- One of two long upper members of a stand that holds timber beams for machining.
- x = 0 is the middle of the stand; heights are from the floor.
- Five legs, 80 square, end at height 570 under the rail, at x = 0, ±1,480 and ±2,755.
- The rail's top must be at 650.
- Five cross members, 80 square and also with their tops at 650, butt against its side at x = 0, ±1,378 and ±2,755.
- Ten stops, each 200 long, stand on the top of one of the rails, 600 apart. They set the timber's line.
- Worst load: a 480 kg beam set down askew, all of it on one rail midway between legs. It may not bend for good.
- 60 a year.

Legs at 570 and a top at 650 leave 80 mm of height, and 80 wide matches the legs, so the rail is square tube in S235 with a 5 mm wall.

The longest bay is 1,480. With 4.7 kN in its middle, and no help counted from the neighbouring bays, the bending moment is 4.7 × 1.48 / 4 = 1.74 kN m. Over 33.5 cm³ that gives 52 N/mm², less than a quarter of the steel's yield, with about 1 mm of sag that springs back.

I keep it in one piece, 5,590 long, flush with the outer faces of the end legs. Two pieces would need a joint in the very line that the stops are set to. It still comes out of a 6 m bar. Both ends are sawn square, and there are no holes.

The model, in CadQuery:

```python
"""Stand top rail. z = 0 is the middle of the tube, 610 above the floor."""

import cadquery as cq

FRAME_TUBE = (80, 80, 5, 8)
TUBE = 80
STAND_LEG_X = (-2755, -1480, 0, 1480, 2755)


def box_tube(size, length):
    """Hollow section along x."""
    width, height, wall, radius = size
    outer = cq.Workplane("XY").box(length, width, height).edges("|X").fillet(radius)
    bore = (
        cq.Workplane("XY")
        .box(length, width - 2 * wall, height - 2 * wall)
        .edges("|X")
        .fillet(radius - wall)
    )
    return outer.cut(bore)


result = box_tube(FRAME_TUBE, 2 * STAND_LEG_X[-1] + TUBE)
```
